Design the piston rod for a slide with two parallel cylinders. It only pushes and pulls; a guide carries the table.

Positions are from the cylinder body's front face, table retracted. The piston's shoulder seat is 112 behind it, at the floor of a 10 mm socket 2 deep, followed by an M6 thread 11.5 deep. The front fitting's seat is 2.7 ahead of the face, in another 10 mm socket 2 deep. The fitting's M5 screw reaches 14 into the rod.

Between them the rod slides through a 10 mm bore 24 long and, ahead of it, a nitrile lip seal 5.5 to 8.3 behind the face, which is pushed on over the rod's front end. A rubber ring of 9.7 bore grips it at the piston. The stroke is 75 at up to 500 mm/s. Thrust is 220 N, and a stop can pull up to 0.6 kN. The rod must be held while the front screw is tightened. We build 8,000 a year; expect oil mist.

The rod runs bare through its seal in humid air, so it is stainless 303: ends turned on bright bar, then centreless ground to 9.95 mm and polished for the lip.

From shoulder to front face it measures 112 + 2.7 = 114.7 mm. Buckling isn't an issue: with 86 mm free, the elastic buckling load is about 30 kN, against 220 N.

The M6 tail is 10 mm long. Behind the shoulder a 4.6 mm relief lets the shoulder seat fully, and it is the weakest section: 600 N / 16.6 mm² = 36 MPa.

For the spanner there are two flats, 8 mm apart and 6.5 mm long. A seal pushed over a square step could be cut, so the flats run out in 30° ramps that lift the lip. Retracted, the ramps end 5.5 mm behind the body's face, where the seal begins; its lip bears behind that. The front end is chamfered for the same reason. Its M5 thread is 16 mm deep for the 14 mm of screw.

The model, in build123d:

```python
"""Rod. Its spanner flats run out in ramps, which lift the rod seal's lip as the seal goes on.

z runs from the rod's front face toward the piston; retracted, that face is 2.7 ahead of the cylinder body's.
"""

import math
from build123d import *

STROKE = 75
OUT = 66  # how far out the table is taken to be; it drops out of the rod's length
END_GAP = 2.5  # end plate to body, retracted
RUNNING_PLAY = 0.05
LEAD_IN, END_CHAMFER = 0.3, 0.5
DRILL_POINT = 140
PITCH = {3: 0.5, 4: 0.7, 5: 0.8, 6: 1.0}
RING_DEPTH = 2.5
SEAL_LEAD_ANGLE = 30
PLATE_T = 13
POCKET_DEPTH = 5.5
ROD_D = 10
ROD_FLATS, ROD_FLATS_L = 8, 6.5
ROD_TAPPED, ROD_DRILLED = 16, 18.5
TAIL_THREAD, TAIL_L, TAIL_RELIEF_D, TAIL_RELIEF_W, TAIL_CHAMFER = 6, 10, 4.6, 2, 0.7
PISTON_PILOT = 2
ROD_BUMPER_T = 2
SUPPORT_T = 2
COVER_L = 28.5
BUSHING_HEAD = 3.5
BUSHING_L = 13
BUSHING_PILOT = 2
BUSHING_PLAY = 0.2
BUSHING_SCREW = 5
FLATS_RAMP = (ROD_D - ROD_FLATS) / 2 / math.tan(math.radians(SEAL_LEAD_ANGLE))
COVER_X = RING_DEPTH + SUPPORT_T
NECK_L = PLATE_T - POCKET_DEPTH + BUSHING_PLAY
TABLE_X = -END_GAP - OUT
BUSHING_X = TABLE_X - NECK_L - BUSHING_HEAD
ROD_X = BUSHING_X + BUSHING_L - BUSHING_PILOT
PISTON_X = COVER_X + COVER_L + ROD_BUMPER_T + STROKE - OUT
ROD_L = PISTON_X + PISTON_PILOT - ROD_X
DOWN = (0, 0, -1)


def tap_drill(d):
    return d - PITCH[d]


def point_length(d):
    return d / 2 / math.tan(math.radians(DRILL_POINT / 2))


def through(d, length, lead=LEAD_IN):
    return [(d + 2 * lead, 0), (d, lead), (d, length)]


def tapped(d, depth, drilled):
    drill = tap_drill(d)
    return [*through(d, depth), (drill, depth), (drill, drilled), (0, drilled + point_length(drill))]


def half_section(rows):
    """The closed outline of a round piece from rows of (diameter, z)."""
    with BuildSketch(Plane.XZ) as section:
        with BuildLine():
            Polyline([(d / 2, z) for d, z in rows], close=True)
        make_face()
    return section.sketch


def solid_section(rows):
    """The same, closed along the axis."""
    return half_section([(0, rows[0][1]), *rows] + ([(0, rows[-1][1])] if rows[-1][0] else []))


def groove(at, width, root_d):
    """Cuts a square groove round the piece being built."""
    start, end = at - width / 2, at + width / 2
    revolve(half_section([(root_d, start), (2 * root_d, start), (2 * root_d, end), (root_d, end)]), Axis.Z, mode=Mode.SUBTRACT)


def hole_cutter(rows):
    with BuildPart() as cutter:
        revolve(solid_section([(d, -depth) for d, depth in rows]), Axis.Z)
    return cutter.part


def holes(rows, facing, mouths):
    """Cuts one hole shape into the piece being built, at each mouth on a face that looks toward facing."""
    cutter = hole_cutter(rows)
    with Locations([Plane(origin=mouth, z_dir=facing) for mouth in mouths]):
        add(cutter, mode=Mode.SUBTRACT)


def rod_outline():
    d, end = ROD_D - RUNNING_PLAY, ROD_L + TAIL_L
    return [(d - 2 * END_CHAMFER, 0), (d, 2 * END_CHAMFER), (d, ROD_L - LEAD_IN), (d - 2 * LEAD_IN, ROD_L),
            (TAIL_THREAD, ROD_L), (TAIL_THREAD, end - TAIL_CHAMFER), (TAIL_THREAD - 2 * TAIL_CHAMFER, end)]


with BuildPart() as rod:
    revolve(solid_section(rod_outline()), Axis.Z)
    groove(ROD_L + TAIL_RELIEF_W / 2, TAIL_RELIEF_W, TAIL_RELIEF_D)
    with BuildSketch(Plane.YZ):
        Polygon((ROD_FLATS / 2, 0), (ROD_D / 2, 0), (ROD_D / 2, ROD_FLATS_L + FLATS_RAMP), (ROD_FLATS / 2, ROD_FLATS_L), align=None)
        mirror(about=Plane.YZ)
    extrude(amount=ROD_D / 2, both=True, mode=Mode.SUBTRACT)
    holes(tapped(BUSHING_SCREW, ROD_TAPPED, ROD_DRILLED), DOWN, [(0, 0, 0)])

result = rod.part
```
